Two of these pieces stand on a rover's turntable and carry the shoulder pin of its arm, one on each side. The datum is the pin's axis and the face that looks toward the arm.

- The turntable's flat top lies 32 mm below the axis. Two M6 screws come up through it, 22 mm to each side of the axis and 8 mm out from the datum face.
- Bearing: 6001 (12 x 28 x 8 mm), flush with the datum face. It must not be able to move outward.
- The pin's 20 mm heads lie outside the bearing and reach 13 mm out from the datum face. They turn with the arm and should be shielded.
- Load: up to 1.6 kN on each piece, in any direction square to the pin, including straight up.
- Outdoor use. Two a year.

An upward pull of 1.6 kN acts in the middle of the bearing, 4 mm nearer the arm than the screws, so the block pries on the outer edge of its foot, 8 mm beyond them. The two screws together take 1.6 x 12 / 8 = 2.4 kN, 1.2 kN each. A level pull, 32 mm above the foot, tips the block over the foot's end, 52 mm from the farther screw, which then takes 1.6 x 32 / 52, about 1 kN. So I give them M6 threads 12 mm deep, twice their diameter, in a foot 60 mm wide.

The block is 16 mm thick, which centres the screws 8 mm from the datum face and covers the pin's head, which ends at 13 mm. The bearing's seat is 27.98 mm across and 8 mm deep, open toward the arm. Behind it the bore narrows to 23 mm. That leaves a 2.5 mm shoulder to stop the outer ring, and 1.5 mm of room all round the turning head.

Round the seat the block is an arc of 22 mm radius, so the wall is 8 mm. It runs down into the foot on both sides. The piece is milled from aluminium in two set-ups, and the foot's holes are drilled and tapped in a jig.

The model, in OpenSCAD:

```openscad
// Shoulder block.

$fn = 96;
eps = 0.01;

PITCH = 1;  // M6, ISO metric coarse
LEAD_IN = 0.5;
PRESS = 0.02;
BEARING_OUTER = 28;  // 6001
BEARING_WIDTH = 8;
TABLE_Z = 12;
TABLE_T = 10;
TABLE_TOP = TABLE_Z + TABLE_T;
SHOULDER_AT = [-65, 54];
SHOULDER_BLOCK_T = 16;
SHOULDER_BOLTS = 22;

foot = TABLE_TOP - SHOULDER_AT[1];

// A blind thread, with its tap drill two pitches deeper.
module tapped_hole(d, depth) {
    core = (d - PITCH) / 2;
    drilled = depth + 2 * PITCH;
    rotate_extrude()
        polygon([
            [0, eps], [d / 2, eps], [d / 2, -depth], [core, -depth],
            [core, -drilled], [0, -drilled - 0.6 * core]
        ]);
}

// A fitting bore from z = 0 up to length, with a lead-in at its bottom.
module seat(d, length, bottom = LEAD_IN) {
    rotate_extrude()
        polygon([
            [0, -eps], [d / 2 + bottom + eps, -eps], [d / 2, bottom],
            [d / 2, length], [0, length]
        ]);
}

module outline() {
    hull() {
        circle(r = 22);
        for (side = [-1, 1])
            translate([side * (SHOULDER_BOLTS + 4), foot + 20])
                circle(r = 4);
        polygon([
            [-SHOULDER_BOLTS - 8, foot],
            [SHOULDER_BOLTS + 8, foot],
            [0, 0]
        ]);
    }
}

difference() {
    linear_extrude(SHOULDER_BLOCK_T)
        outline();
    translate([0, 0, -eps])
        cylinder(r = 11.5, h = SHOULDER_BLOCK_T + 2 * eps);
    seat(BEARING_OUTER - PRESS, BEARING_WIDTH);
    for (x = [-SHOULDER_BOLTS, SHOULDER_BOLTS])
        translate([x, foot, SHOULDER_BLOCK_T / 2])
            rotate([90, 0, 0])
                tapped_hole(6, 12);
}
```
